A crane sets a 400 kg transfer cart on its rails by four M12 eyebolts to DIN 580, each rated at 340 kg (3.3 kN), and each eyebolt needs a threaded anchor under the deck. Taking the deck's underside as datum, the eyebolt's 20.5 mm shank comes down through a 13 mm hole in the 6 mm deck, and directly beneath lies a mild steel box beam, 44 mm wide and 94 mm high inside, with 3 mm walls and a 25 mm hole in its top wall on the same axis. The anchor goes in through the beam's open end, may not rise above the datum, and serves indoors in a dusty workshop; 120 are needed a year.

The pull is upward, so the anchor should bear against the underside of the beam's wall and not hang on a weld alone. I turn it from S235 bar, which welds well to the beam.

- A 30 mm body, 19 mm high, has a shoulder under the 25 mm hole. The ring of contact is π/4 x (30² - 25²) = 216 mm², so 3.3 kN presses with 15 MPa.
- A 24.7 mm spigot fills the hole with 0.15 mm of play all round and centres the thread. It is 3 mm long, like the wall, so it ends flush with the deck's underside. A 1 mm chamfer helps it in.
- The M12 thread runs through all 22 mm. The shank uses 20.5 - 6 = 14.5 mm of it, 1.2 diameters.

CAD program (OpenSCAD, mm):

```openscad
// Eyebolt boss. Its shoulder bears under the beam's top wall. Its lower end is z = 0, and the deck's underside is z = 22

$fn = 96;

BEAM_WALL = 3;
// eyebolt boss
BOSS_D = 30;
BOSS_H = 22;
BOSS_HOLE = 25;

r = BOSS_D / 2;
spigot = BOSS_HOLE / 2 - 0.15;
step = BOSS_H - BEAM_WALL;

// (radius, z) corners
rotate_extrude()
    polygon([
        [6, 0],
        [r, 0],
        [r, step],
        [spigot, step],
        [spigot, BOSS_H - 1],
        [spigot - 1, BOSS_H],
        [6, BOSS_H]
    ]);
```
